This part closes the bottom of an outdoor transformer box and passes the weight of the core and coils, about 350 kg, into two feet welded beneath it. Taking the middle of the box as datum, the folded walls leave a space of 888 × 541 mm with 2 mm inside corner radii, true to about 1 mm; a 2 mm back wall will stand on the rear edge, inside that space, and the feet's 70 mm wide top flanges run front to back, centred 213 mm to either side. Four rubber mounts of 60 mm diameter rest on it at ±213 mm along and ±200 mm across, and their M12 studs are lowered blind through it and the feet; 300 are needed a year.

The plate has to drop into a folded box, so it can't be cut to the full opening. It measures 886.8 × 539.8 mm, which gives 1.2 mm of play each way for the folds, and its corners have the walls' 2 mm radius. It is pushed against the front wall. All the play in depth then lies at the back, where 0.8 mm of plate still reaches under the back wall and the weld closes the rest.

Because the plate sits forward, the four holes are placed from the middle of the box, not of the plate: the pattern is 0.6 mm off the plate's own centre. They are 16 mm for M12 studs, so a heavy load coming down on a hoist has 2 mm to spare all round.

The mounts stand right above the feet, whose flanges share the load with the plate. Laser-cut S235, 4 mm thick, is enough and welds well to both feet and walls. It is powder coated after welding.

The model, in FreeCAD:

```python
"""Floor."""

import FreeCAD as App
import Part
from FreeCAD import Vector

LENGTH = 892
DEPTH = 545
SHEET, PLATE = 2, 4
FLOOR_PLAY = 1.2  # in length and depth, for the tolerance of the shell's folds
FOOT_X = 213
MOUNT_Y = 200
MOUNT_HOLE = 16
SIDES = (-1, 1)
MOUNT_HOLES = [(i * FOOT_X, j * MOUNT_Y) for i in SIDES for j in SIDES]


def flat(length, width, thickness, corner):
    """A plate on z = 0 with round corners."""
    p = Part.makeBox(length, width, thickness, Vector(-length / 2, -width / 2, 0))
    return p.makeFillet(corner, [e for e in p.Edges if e.BoundBox.ZLength > thickness / 2])


p = flat(LENGTH - 2 * SHEET - FLOOR_PLAY, DEPTH - 2 * SHEET - FLOOR_PLAY, PLATE, SHEET)
p = p.translated(Vector(0, -FLOOR_PLAY / 2, 0))
holes = [Part.makeCylinder(MOUNT_HOLE / 2, PLATE + 2, Vector(x, y, -1)) for x, y in MOUNT_HOLES]

result = p.cut(holes)
Part.show(result)
```
